Two parallel floor rails carry a wall printer's trolley, and this tie holds their inner faces 432 mm apart; each rail is 30 mm high and drilled at mid-height for two M5 screws 40 mm apart. Measured from the tie's room-side end, a stabilising arm is screwed on from below at 10 and 105 mm, each time with two M5 screws 40 mm apart and a 6 mm pin between them, and a belt anchor is bolted through from above with M5 at 377 and 405 mm on the centre line. The belt pulls with up to 600 N along the rails and the arm can bend the tie with 102 N m; we need 600 a year for indoor use, and any tie should fit any place on the track.

Every screw here is M5 and most come in pairs 40 mm apart, which is exactly how the outer cores and slots of a stock 60 x 20 T-slot profile lie. So I saw that profile to 432 mm and lay it flat. The two outer cores are tapped 18 mm deep at both ends and take the rails' screws directly, with no brackets. The 40 mm spacing also keeps the track from racking.

Underneath, the outer slots take nuts for the arm's screws, and the 6.2 mm mouth of the middle slot locates the 6 mm pins. The arm therefore needs no holes drilled in the tie. The belt anchor does: two 5.5 mm holes go through the middle, and I drill them in every tie so that there is only one part to stock. At 20 mm high the tie stays 5 mm below the rails' tops. Under 102 N m I estimate about 55 MPa, still to be tested.

The model, in build123d:

```python
"""Cross member, drawn standing on its room-side end: z runs along it from there, and y points down once it is laid flat."""

from functools import cache
from build123d import *

X, Y, Z = Vector(1, 0, 0), Vector(0, 1, 0), Vector(0, 0, 1)


def grid(xs, ys, zs):
    """Every point with one of these x, y and z."""
    xs, ys, zs = (v if isinstance(v, (tuple, list)) else (v,) for v in (xs, ys, zs))
    return [Vector(x, y, z) for x in xs for y in ys for z in zs]


def pair(middle, pitch):
    return (middle - pitch / 2, middle + pitch / 2)


def row(first, pitch, count):
    return [first + pitch * k for k in range(count)]


CLEAR = {3: 3.4, 4: 4.5, 5: 5.5, 6: 6.6, 8: 9}
SLOT = {30: (8.2, 2.2, 16.5, 9, 9, 6.8, 2), 20: (6.2, 1.8, 11, 6, 5.8, 4.2, 1.5)}
VOID = {30: [(9, 4.65), (4.75, 8.9), (4.75, 12.8)], 20: [(6, 2.9), (2.8, 6.1), (2.8, 8.2)]}  # a quarter of the hollow between two cells
BAR, WIDE, FLAT = 30, 60, 20
FLAT_CORES = pair(0, WIDE - FLAT)
CORE_THREAD = {5: 18, 8: 24}  # depth, by diameter
DECK_W = 500
RAIL_Y = pair(DECK_W / 2, 462)
CROSS_L = RAIL_Y[1] - RAIL_Y[0] - BAR
FLOOR_BELT_Y = 425
CLAMP_PITCH = 28
CUT, STANDING = Mode.SUBTRACT, (Align.CENTER, Align.CENTER, Align.MIN)


def plane(at=(0, 0, 0), way=Z, across=None):
    """A work plane that faces along way, with its x along across."""
    return Plane(origin=at, x_dir=across if across is not None else Y if abs(way.X) > 0.5 else X, z_dir=way)


def spots(points, way=Z, across=None):
    return [plane(p, way, across).location for p in points]


def rods(points, way, d, length, mode=Mode.ADD):
    with Locations(*spots(points, way)):
        Cylinder(d / 2, length, align=STANDING, mode=mode)


def holes(points, way, d, depth):
    rods(points, way, d, depth, CUT)


@cache
def profile(width, series, vee=0):
    """The section of a stock T-slot or V-slot extrusion."""
    mouth, lip, cavity, depth, floor, core, radius = SLOT[series]
    cores = row((series - width) / 2, series, width // series)
    entry = [(mouth / 2 + vee + 1, -1), (mouth / 2, vee)] if vee else [(mouth / 2, -1)]
    half = [*entry, (mouth / 2, lip), (cavity / 2, lip), (cavity / 2, depth - (cavity - floor) / 2), (floor / 2, depth)]
    faces = [Location((x, -s * series / 2), 90 - 90 * s) for x in cores for s in (1, -1)] + [Location((s * width / 2, 0), 90 * s) for s in (1, -1)]
    void = [(u, -v) for u, v in VOID[series][::-1]] + VOID[series]
    with BuildSketch() as section:
        RectangleRounded(width, series, radius)
        with Locations(*faces):
            Polygon(*half, *((-u, v) for u, v in half[::-1]), align=None, mode=CUT)
        with Locations(*((x, 0) for x in cores)):
            Circle(core / 2, mode=CUT)
        if series == BAR:
            with GridLocations(width - 6.8, series - 6.8, 2, 2):
                Circle(1.8, mode=CUT)
        for x in cores[1:]:
            with Locations((x - series / 2, 0)):
                Polygon(*void, *((-u, -v) for u, v in void), align=None, mode=CUT)
    return section.sketch


CLAMP_HOLES = grid(0, -FLAT / 2, pair(FLOOR_BELT_Y - RAIL_Y[0] - BAR / 2, CLAMP_PITCH))


@cache
def make_cross_member():
    with BuildPart() as piece:
        extrude(profile(WIDE, FLAT), CROSS_L)
        holes(grid(FLAT_CORES, 0, 0), Z, 5, CORE_THREAD[5])
        holes(grid(FLAT_CORES, 0, CROSS_L), -Z, 5, CORE_THREAD[5])
        holes(CLAMP_HOLES, Y, CLEAR[5], FLAT)
    return piece.part


result = make_cross_member()
```
